- Holds a limit switch that meets a flag in the pit and stops a coil car.
- Datum: the midpoint between two M6 threads, 34 mm apart on a level line, in an upright steel plate.
- The switch is a tube M18 × 1, 80 long and 70 g, standing upright with its face down. The face lies 50 below the datum and the axis 26 out from the plate.
- Two nuts, 24 across flats and 4 high, clamp it. Its height must be adjustable by some millimetres.
- Both M6 screws are tightened with a hex key from in front, with the switch in place.
- Shocks from coils being set down; damp and scale dust.
- Two per car, 24 a year.

An angle bent once from 4 mm S355 sheet is stiff enough for 70 g and needs no welding. The blank is laser-cut with all its holes, so one bend is the only step that affects position.

The shelf lies 30 below the screws. The switch then reaches 20 beyond it, and the nuts can shift it along its thread. The hole of 18.5 is 26 from the back. A nut's corner stays 4 mm clear of the bend's inner radius.

The screw holes are 7 for M6, which gives a little sideways setting. At 34 apart they lie outside the switch's body, so the key passes on both sides of it. Width is 56 and both legs measure 45. Outer corners are rounded by 5, and zinc plating keeps off rust.

The part in CadQuery (millimetres):

```python
"""Sensor bracket. An angle, drawn upside down: in use its shelf is at the bottom.
Its back lies on y = 0, the shelf's outer face on z = 0. The midpoint between the screws, the brief's datum, is at (0, 0, -30)."""

import cadquery as cq

SENSOR_HOLE_D = 18.5
TRAVEL_SENSOR_OFF = 26
BRACKET_T = 4
BRACKET_BEND_R = 4
BRACKET_W = 56
BRACKET_LEG = 45
BRACKET_CORNER = 5
BRACKET_HOLE_D = 7
BRACKET_SCREWS_APART = 34
BRACKET_SCREW_DROP = 30

bend = BRACKET_BEND_R + BRACKET_T
bracket = (
    cq.Workplane("YZ")
    .moveTo(0, -BRACKET_LEG)
    .lineTo(0, -bend)
    .tangentArcPoint((bend, 0), relative=False)
    .lineTo(BRACKET_LEG, 0)
    .lineTo(BRACKET_LEG, -BRACKET_T)
    .lineTo(bend, -BRACKET_T)
    .tangentArcPoint((BRACKET_T, -bend), relative=False)
    .lineTo(BRACKET_T, -BRACKET_LEG)
    .close()
    .extrude(BRACKET_W / 2, both=True)
    .edges("(|Z and >Y) or (|Y and <Z)")
    .fillet(BRACKET_CORNER)
    .copyWorkplane(cq.Workplane("XY"))
    .pushPoints([(0, TRAVEL_SENSOR_OFF)])
    .hole(SENSOR_HOLE_D)
    .copyWorkplane(cq.Workplane("XZ", origin=(0, 0, -BRACKET_SCREW_DROP)))
    .rarray(BRACKET_SCREWS_APART, 1, 2, 1)
    .hole(BRACKET_HOLE_D)
)

result = bracket
```
